The camera of a quadcopter has to tilt from level to straight down and come out without tools. This part holds it and forms the moving half of the tilt joint.

Millimetres: z from the ground, y aft of the rotors' centre, x from the middle. The camera case is 52 × 35, centred at z 50.5, and runs from y −30 (lens side) to −12. It is widest at y −20 and tapers 1° both ways. Its card slot is in the middle of the underside. A groove in its top, 12 wide and 0.85 deep, runs from y −20 to the back.

The pivot lies along x at y −15, z 79. The fixed lug, of radius 4.5, fills x −3.8 to 0; its stem's underside is at z 83.6. An M3 screw with a 5.5 nut squeezes the joint with 80 N.

Keep 25 clear of the ground at all angles. 50,000 a year.

A band round the camera's rear half holds it, and a tongue over the top locks it. The camera slides in from the front until a barb on the tongue hooks over its face. The barb must rise 0.8 mm on the way. With a tongue about 1.2 mm thick and 10.6 mm long, that is 1.5 × 1.2 × 0.8/10.6² = 1.3% strain, which ABS bears for occasional use.

Two runners carry the camera's lower front corners. Between them the underside is open, so fingers reach the card.

The lug fills x 0 to 3.8 beside the fixed one. It has a hexagonal pocket that keeps the nut from turning. One corner of the lug is left square and meets the stem at level; the lug's side meets it at straight down. A thickened saddle spreads the stem's load into the band.

The runners' front ends swing lowest, to 79 − √(15.6² + 47.4²) = 29 mm above the ground.

The model, in build123d:

```python
"""Cradle."""

import math
from build123d import *

WALL = 1.3
THIN_WALL = 1.1
DRAFT = 1
BOSS_DRAFT = 0.6
PLAY = 0.1
MOUNT_Y = -15
PIVOT_Z = 79
PIVOT_HOLE_D = 3.2
STEM_HALF = 3.8
LUG_R = 4.5
CAMERA_W, CAMERA_H, CAMERA_Z = 52, 35, 50.5
CAMERA_FRONT_Y, CAMERA_SEAM_Y, CAMERA_BACK_Y = -30, -20, -12
CRADLE_T, CRADLE_BAND_Y, CRADLE_TONGUE_W, CRADLE_TONGUE_GAP, CRADLE_BARB = 1.5, -19.5, 11, 0.5, 0.6
RUNNER_X, RUNNER_W, SADDLE_W = 22.9, 3, 44


def slope(angle):
    return math.tan(math.radians(angle))


def plinth(width, depth, z0, z1, draft=DRAFT, corner=0.0):
    """A block about the z axis, width x depth at z0, that narrows by its draft toward z1 (or widens, if the draft is negative)."""
    def outline(z):
        less = slope(draft) * abs(z - z0)
        edge = Wire.make_rect(width - 2 * less, depth - 2 * less, Plane.XY.offset(z))
        return edge.fillet_2d(corner - less, edge.vertices()) if corner else edge
    return Solid.make_loft([outline(z0), outline(z1)], ruled=True)


SHOULDER = LUG_R + PLAY
FACING = Plane.XZ.location * Pos(0, CAMERA_Z)  # x to the right, y up, z toward the nose, on the camera's axis
NUT_FLATS = 5.5
NUT_H = 2.4
CRADLE_BACK_Y = MOUNT_Y + LUG_R


def case_form(y0, y1, more=0.0):
    """The camera's outside between two stations, grown by more; it narrows from its seam."""
    less = 2 * slope(DRAFT) * abs(y0 - CAMERA_SEAM_Y)
    return FACING * plinth(CAMERA_W + 2 * more - less, CAMERA_H + 2 * more - less, -y0, -y1, DRAFT, max(1.5 + more, 0.6))


def cradle_gap():
    """The cradle is open under the camera, for its card slot."""
    return FACING * Pos(0, -CAMERA_H / 2) * plinth(CAMERA_W - 10, 8, -CRADLE_BACK_Y, -CRADLE_BAND_Y + 1, -DRAFT)


def barb_window():
    """The way from the back for the steel that forms the barb."""
    return FACING * Pos(0, CAMERA_H / 2 + CRADLE_TONGUE_GAP + 2 * PLAY - 1.5) * plinth(CRADLE_TONGUE_W + 1, 3, -CAMERA_FRONT_Y + PLAY, -CRADLE_BACK_Y - 1, -BOSS_DRAFT)


top, side = CAMERA_Z + CAMERA_H / 2 + PLAY, CAMERA_W / 2 + PLAY
bottom, hook_y = 2 * CAMERA_Z - top, CAMERA_FRONT_Y - PLAY
tongue_z, barb_z, tip_y = top + CRADLE_TONGUE_GAP, top - 3 * PLAY - CRADLE_BARB, hook_y - 2.6
with BuildPart() as cradle:
    add(FACING * plinth(2 * (side + CRADLE_T), top - bottom + 2 * CRADLE_T, -CRADLE_BAND_Y, -CRADLE_BACK_Y, DRAFT, 3))
    add(case_form(CRADLE_BAND_Y, CAMERA_BACK_Y, PLAY), mode=Mode.SUBTRACT)
    add([FACING * plinth(CAMERA_W - 7, CAMERA_H - 3, -CAMERA_BACK_Y + 1, -CRADLE_BACK_Y - 1, 0, 3), cradle_gap()], mode=Mode.SUBTRACT)
    # the tongue springs over the camera's top and hooks its face
    with BuildPart():
        with BuildSketch(Plane.YZ):
            Polygon((CRADLE_BAND_Y, tongue_z - 0.05), (hook_y, tongue_z + 0.07), (hook_y, barb_z), (hook_y - 0.5, barb_z), (tip_y, tongue_z),
                    (tip_y, tongue_z + THIN_WALL), (CRADLE_BAND_Y, tongue_z + WALL), align=None)
        extrude(amount=CAMERA_W / 4, both=True)
        with BuildSketch(Plane.XY.offset(top - 2)):
            half = CRADLE_TONGUE_W / 2
            Polygon((-2.2 * half, CRADLE_BAND_Y), (-half - 0.1, hook_y + 3), (-half, tip_y), (half, tip_y),
                    (half + 0.1, hook_y + 3), (2.2 * half, CRADLE_BAND_Y), align=None)
        extrude(amount=5, mode=Mode.INTERSECT)
    # two runners carry its lower corners
    for hand in (1, -1):
        add(FACING * Pos(hand * RUNNER_X, bottom - CAMERA_Z - CRADLE_T / 2) * plinth(RUNNER_W, CRADLE_T - 0.1, -CRADLE_BAND_Y, -hook_y + 0.5, BOSS_DRAFT))
    # a saddle spreads the stem's load
    add(FACING * Pos(0, top + CRADLE_T - CAMERA_Z) * plinth(SADDLE_W, 2, -CRADLE_BAND_Y, -CRADLE_BACK_Y, DRAFT, 0.6))
    stem_h = PIVOT_Z - SHOULDER - top - 0.6
    add(FACING * Pos(0, top + 0.6 + stem_h / 2 - CAMERA_Z) * plinth(2 * STEM_HALF + 0.6, stem_h, -CRADLE_BAND_Y, -CRADLE_BACK_Y, BOSS_DRAFT))
    add(FACING * Pos(0, top + CRADLE_T + 2.2 - CAMERA_Z) * plinth(2 * (STEM_HALF - WALL), 2, -CRADLE_BACK_Y, -CRADLE_BAND_Y - WALL, DRAFT), mode=Mode.SUBTRACT)
    add(barb_window(), mode=Mode.SUBTRACT)
    # the lug's square corner stops the camera at level, its side at straight down
    with BuildSketch(Plane.YZ):
        with Locations((MOUNT_Y, PIVOT_Z)):
            Circle(LUG_R)
            Rectangle(2 * LUG_R, SHOULDER + 0.3, align=(Align.CENTER, Align.MAX))
            Rectangle(LUG_R, SHOULDER, align=(Align.MAX, Align.MIN))
            Circle(PIVOT_HOLE_D / 2, mode=Mode.SUBTRACT)
    extrude(amount=STEM_HALF)
    with BuildSketch(Plane.YZ.offset(STEM_HALF)):
        with Locations((MOUNT_Y, PIVOT_Z)):
            RegularPolygon(NUT_FLATS / 2 + PLAY / 2, 6, major_radius=False)
    extrude(amount=-NUT_H, mode=Mode.SUBTRACT)

result = cradle.part
```
